- In an integrating sphere for LED testing, this part keeps the die's direct light off the detector. Only light already scattered by the sphere's wall may reach it.
- Heights are from the sphere's centre, on its vertical axis.
- The sphere is white inside, with a radius of 50.8 mm. The die lies on the axis at -57.5 mm and shines up through a port in the bottom.
- The detector head lies on the sphere's flat crown at +64 mm and looks down the axis.
- From the crown, a recess of 20 mm diameter goes 6 mm deep. A 16 mm hole continues from it into the sphere. The part goes in from above, before the detector head covers it.
- It must absorb as little light as possible from 360 to 830 nm.
- Clean room, 20 to 26 °C, no outside load. One per machine, 120 a year.

The detector sits straight above the die, so something must block the axis yet let light in from the sides. I use a small cup with a closed floor and side windows, turned from white PTFE rod so that it scatters light as the sphere's wall does.

- **Reach:** the cup hangs down to +34 mm, about 16 mm into the sphere.
- **Floor, 3 mm thick:** it stands between die and detector. Rays that pass its edge keep spreading outward, so none can turn in at a window. How much light shines through the PTFE itself is to be tested.
- **Windows:** four 6 mm holes, a quarter turn apart, centred at +43 mm and wholly inside the sphere. Together they open 113 mm², more than the 95 mm² of the 11 mm bore above, so they do not choke it.
- **Seat:** the 20.08 mm rim is a light press fit in the 20 mm recess and ends level with the crown, under the detector head. The 15.8 mm body passes the 16 mm hole freely.

CAD program (build123d, mm):

```python
"""Sphere baffle. Its floor shades the detector from the die, so that only light from the wall comes in, through the windows."""

from build123d import *

SHELL_R = 58
BAFFLE_D, BAFFLE_RIM_D, BAFFLE_RIM_T, BAFFLE_Z, BAFFLE_BORE, BAFFLE_FLOOR = 16, 20, 6, 34, 11, 3
CUT = Mode.SUBTRACT


def rod(d, start, end, mode=Mode.ADD):
    """A cylinder from point to point."""
    run = Vector(end) - Vector(start)
    add(Solid.make_cylinder(d / 2, run.length, Plane(origin=start, z_dir=run)), mode=mode)


def disc(d, z0, z1, mode=Mode.ADD, at=((0, 0),)):
    """Upright cylinders between two heights."""
    add([Solid.make_cylinder(d / 2, abs(z1 - z0), Plane((p[0], p[1], min(z0, z1)))) for p in at], mode=mode)


def outline(points, r=0, inner=None):
    """A closed sketch through points, its corners rounded by r; inner is the cutter's radius in the hollow ones."""
    corners = [Vector(p) for p in points]
    turns = [(b - a).cross(c - b).Z for a, b, c in zip(corners[-1:] + corners, corners, corners[1:] + corners)]
    sense = sum(a.cross(b).Z for a, b in zip(corners, corners[1:] + corners))
    with BuildSketch() as sketch:
        Polygon(*points, align=None)
        for corner, turn in zip(corners, turns):
            if radius := inner if inner and turn * sense < 0 else r:
                fillet(sketch.vertices().sort_by_distance(corner)[0], radius)
    return sketch.sketch


def turned(points, mode=Mode.ADD, inner=None):
    """A section of (radius, z), revolved about z; inner is the radius in its hollow corners."""
    revolve(Plane.XZ * outline(points, inner=inner), Axis.Z, mode=mode)


SPHERE_CROWN = SHELL_R + 6

with BuildPart() as piece:
    r, rim, seat = BAFFLE_D / 2 - 0.1, BAFFLE_RIM_D / 2 + 0.04, SPHERE_CROWN - BAFFLE_RIM_T
    turned([(0, BAFFLE_Z), (r - 0.5, BAFFLE_Z), (r, BAFFLE_Z + 0.5), (r, seat), (rim, seat), (rim, SPHERE_CROWN), (0, SPHERE_CROWN)])
    disc(BAFFLE_BORE, BAFFLE_Z + BAFFLE_FLOOR, SPHERE_CROWN, CUT)
    with PolarLocations(0, 2, angular_range=180):
        rod(6, (-BAFFLE_D, 0, BAFFLE_Z + 9), (BAFFLE_D, 0, BAFFLE_Z + 9), CUT)

result = piece.part
```
